Eighteen lenses in the front of a stage light need a common stop that also hides the electronics round them. From the centre of the light, twelve lie on a 70 mm radius, every 30 degrees from 15, and six on a 36 mm radius, every 60 degrees from 30. Each lens has a flat 35 mm flange, sends its light out within a 32 mm circle, and is pushed forward by springs with about 1.2 N. Seven M3 standoffs are ready to take the part: one at the centre and six on an 84 mm radius, every 60 degrees from 0. The housing's bore is 198 mm. It is seen by the audience, used indoors, and needed 20,000 times a year.

The openings have to pass a 32 mm circle of light yet hold a 35 mm flange. At 32.5 mm they leave a lap of 1.25 mm all round. The closest lenses are 36 mm apart, so the narrowest web is 3.5 mm.

The springs push with only 18 × 1.2 = 22 N in all, shared by seven screws, so 1 mm steel sheet (DC01) is enough. The web is then three and a half times the thickness, which a punch can cut cleanly. All 25 holes are pierced in one stroke, which keeps the openings true to each other, and the blank needs no bending.

The outside diameter is 195 mm, for 1.5 mm of clearance in the bore. Screw holes of 3.4 mm let the plate settle on its standoffs. Black powder coat makes it disappear behind the light.

The part in CadQuery (millimetres):

```python
"""Face plate."""

import cadquery as cq

M3_CLEAR = 3.4
FACE_D, SHEET, OPENING_D = 195, 1, 32.5
LENS_RINGS = [(70, 12, 15), (36, 6, 30)]  # radius, count, first angle
FACE_SCREW_R = 84

plate = cq.Workplane("XY").circle(FACE_D / 2).extrude(SHEET)

for r, count, first in LENS_RINGS:
    plate = (
        plate.faces(">Z")
        .workplane(origin=(0, 0, 0))
        .polarArray(r, first, 360, count)
        .hole(OPENING_D)
    )

plate = (
    plate.faces(">Z")
    .workplane(origin=(0, 0, 0))
    .pushPoints([(0, 0)])
    .hole(M3_CLEAR)
    .faces(">Z")
    .workplane(origin=(0, 0, 0))
    .polarArray(FACE_SCREW_R, 0, 360, 6)
    .hole(M3_CLEAR)
)

result = plate
```
